This plate is the backbone of a small ducted quadcopter. Motors and electronics hang below it; the battery and a floating camera platform sit on top. Datum: plate centre, x right, y forward, in mm.

- Motors at (±38.54, ±38.54), each on four M2 screws on a 9 mm circle, in line with x and y, with 4 mm of room for the shaft clip. Thrust is 2.9 N upward each, and the air is drawn in past the plate.
- M2 posts below at (±22.5, 0), (0, 22.5) and (0, −28).
- Rubber dampers with 6 mm necks at (±22, 27.5), (±22, 11) and (0, 11).
- Two 6 mm sleeves hang through the plate's level at (±12.5, 26) and move 1 mm each way. From each, a 2 mm cheek runs forward at this level to a flight camera, 19 mm wide, which tilts 0 to 40° between them on a pivot at y = 40, up to 10 mm from its back. Sleeves and camera come out forward together.
- Controller below, on M2 countersunk screws, 25.5 or 26.5 mm square. Heads flush on top.
- A 75 g battery on 15 mm straps, lengthwise or crosswise. Leads pass down near the middle.
- Low cost; 5,000 a year.

The plate is mostly outline and holes, so it is routed from sheet. Phenolic laminate is light and cheap. It is brittle in a crash, which is accepted for the price.

Each arm is 7.5 mm wide, to block little of the propeller's air. With 2.5 mm of thickness, full thrust gives 2.9 N × 17.5 mm / 7.8 mm³ = 6.5 MPa at the arm's root. The pierced middle sees about 13 MPa by estimate, to be tested. A lobe round each motor screw keeps material at the holes without a full disc.

The damper seats are 5.8 mm, so they squeeze the 6 mm necks, and are chamfered on both sides to spare the rubber. Open notches at the front give the moving sleeves at least 1 mm. The nose stops at y = 25, behind the camera: if that is 19 mm tall too and pivots at mid-height, its upper back edge at 40° reaches 10 mm × cos 40° + 9.5 mm × sin 40° = 13.8 mm behind the pivot, to y = 26.2. That leaves 1.2 mm, or 0.2 mm once it has moved 1 mm back. Short diagonal slots, countersunk on top, take both controller sizes. Long slots serve the straps either way, and a 13 × 14 mm window passes the leads.

The model, in build123d:

```python
"""Main plate."""

from math import cos, dist, radians, sin, sqrt
from build123d import *

WHEELBASE = 109
MOTOR_XY = WHEELBASE / 2 * cos(radians(45))
MOTOR_PCD = 9  # motor face of 11xx to 14xx outrunners: four M2 on a 9 mm circle
MOTOR_RELIEF_D = 4  # room for the motor's shaft clip
M2_CLEAR = 2.2
SINK_D = 3.8  # takes a DIN 965 M2 head
POST_REACH, REAR_POST_Y = 22.5, -28
DAMPER_X, DAMPER_REAR_Y, DAMPER_FRONT_Y = 22, 11, 27.5
DAMPER_SEAT_D = 5.8  # squeezes a damper's neck; chamfered on both sides
CORNERS = [(-MOTOR_XY, -MOTOR_XY, 45), (MOTOR_XY, -MOTOR_XY, 135), (MOTOR_XY, MOTOR_XY, 225), (-MOTOR_XY, MOTOR_XY, 315)]  # x, y, heading to the middle
MOTORS = [(x, y) for x, y, _ in CORNERS]
MOTOR_SCREWS = [(x + MOTOR_PCD / 2 * cos(radians(a)), y + MOTOR_PCD / 2 * sin(radians(a))) for x, y in MOTORS for a in range(0, 360, 90)]
LONG_POSTS = [(-POST_REACH, 0), (POST_REACH, 0), (0, POST_REACH), (0, REAR_POST_Y)]
DAMPERS = [(x, DAMPER_REAR_Y) for x in (-DAMPER_X, 0, DAMPER_X)] + [(x, DAMPER_FRONT_Y) for x in (-DAMPER_X, DAMPER_X)]
MAIN_T = 2.5
EDGE_BREAK, OUTLINE_R, WINDOW_R = 0.3, 2, 2
ARM_W = 7.5
MOTOR_HUB_R, MOTOR_LOBE_R, LOBE_BLEND = 6.4, 2.8, 3  # an arm's end has a lobe round each screw
TAIL, TAIL_ROOT, REAR_BEAM_X = (5.5, -33.5), (8, -31), 23.5
WAIST_X, WAIST_Y = 20.3, -6.5  # beside the battery
SHOULDER_X, SHOULDER_Y, BROW_Y = 29, 3, 32.5  # round the dampers
NOSE = (7, 25)
NOTCH_X, NOTCH_Y = (8.5, 16.8), 21.5  # the flight camera brackets float in these notches
BOARD_PITCHES = (25.5, 26.5)  # flight controller: M2 on a 25.5 to 26.5 mm square, in short diagonal slots
BOARD_SLOTS = [[(i * pitch / 2, j * pitch / 2) for pitch in BOARD_PITCHES] for i in (-1, 1) for j in (-1, 1)]  # the two ends of each
TIE_X, TIE_Y = 26.3, 6.5
STRAP_SLOT, STRAP_X = (17, 2), (12, 16.8)  # for 15 mm battery straps
SLOT_W = 1.8
CROSS_SLOT_L, CROSS_SLOT_Y = 16, (-21, 4.5, 17)  # for the same straps, over a battery that lies crosswise
TAIL_SLOT_L, TAIL_SLOT_X = 5.5, 4.3
WINDOW, WINDOW_Y = (13, 14), -7.5  # lets the leads through
GUSSET, GUSSET_R = [(13.5, -18), (21.5, -25.7), (7, -28)], 1.4
NEAR = 0.01


def mirrored(half):
    """A whole outline from the points of its right half."""
    return [*half, *[(-x, y) for x, y in reversed(half)]]


def corners_near(sketch, points):
    return [v for v in sketch.vertices() if any(dist((v.X, v.Y), p) < NEAR for p in points)]


def sharp_corners(sketch):
    """Vertices at which the outline kinks."""
    ends = [(edge @ t, edge % t) for edge in sketch.edges() for t in (0, 1)]

    def kinks(vertex):
        a, b = (way for point, way in ends if (point - Vector(vertex)).length < NEAR)
        return a.cross(b).length > NEAR

    return [vertex for vertex in sketch.vertices() if kinks(vertex)]


def main_plate_outline():
    side = ARM_W / sqrt(2)  # an arm's edges lie this far above and below its diagonal
    root = MOTOR_XY - side / 2
    half = [TAIL, TAIL_ROOT, (REAR_BEAM_X, -REAR_BEAM_X - side), (root, -root - side), (root + side, -root),
            (WAIST_X, side - WAIST_X), (WAIST_X, WAIST_Y), (SHOULDER_X, SHOULDER_Y), (SHOULDER_X, SHOULDER_X - side),
            (root + side, root), (root, root + side), (BROW_Y - side, BROW_Y), (NOTCH_X[1], BROW_Y),
            (NOTCH_X[1], NOTCH_Y), (NOTCH_X[0], NOTCH_Y), NOSE]
    with BuildSketch() as outline:
        Polygon(*mirrored(half), align=None)
        fillet(corners_near(outline, mirrored([p for p in half if p[0] <= SHOULDER_X])), OUTLINE_R)
        with Locations(*MOTORS):
            Circle(MOTOR_HUB_R)
        with Locations(*MOTOR_SCREWS):
            Circle(MOTOR_LOBE_R)
        fillet(sharp_corners(outline), LOBE_BLEND)
    return outline.sketch


def main_plate_windows():
    with BuildSketch() as windows:
        with Locations((0, WINDOW_Y)):
            RectangleRounded(*WINDOW, WINDOW_R)
        with Locations(*[(s * x, 0) for x in STRAP_X for s in (-1, 1)]):
            SlotOverall(*STRAP_SLOT, rotation=90)
        with Locations(*[(0, y) for y in CROSS_SLOT_Y]):
            SlotOverall(CROSS_SLOT_L, SLOT_W)
        with Locations((-TAIL_SLOT_X, REAR_POST_Y), (TAIL_SLOT_X, REAR_POST_Y)):
            SlotOverall(TAIL_SLOT_L, SLOT_W, rotation=90)
        for s in (-1, 1):
            corners = [(s * x, y) for x, y in GUSSET]
            Polygon(*corners[::-s], align=None)
            fillet(corners_near(windows, corners), GUSSET_R)
    return windows.sketch


def board_slots():
    with BuildSketch() as slots:
        for inner, outer in BOARD_SLOTS:
            SlotCenterPoint((Vector(inner) + Vector(outer)) / 2, outer, M2_CLEAR)
    return slots.sketch


MAIN_HOLES = {M2_CLEAR: MOTOR_SCREWS + LONG_POSTS + mirrored([(TIE_X, TIE_Y)]), MOTOR_RELIEF_D: MOTORS}

with BuildPart() as plate:
    extrude(main_plate_outline(), MAIN_T)
    with Locations(*DAMPERS):
        Hole(DAMPER_SEAT_D / 2)
    chamfer(plate.faces().filter_by(Plane.XY).edges(), EDGE_BREAK)
    extrude(main_plate_windows(), MAIN_T, dir=(0, 0, 1), mode=Mode.SUBTRACT)
    with Locations((0, 0, MAIN_T)):
        for d, places in MAIN_HOLES.items():
            with Locations(*places):
                Hole(d / 2)
    extrude(board_slots(), MAIN_T, dir=(0, 0, 1), mode=Mode.SUBTRACT)
    chamfer(plate.edges(Select.LAST).group_by(Axis.Z)[-1], (SINK_D - M2_CLEAR) / 2)

result = plate.part
```
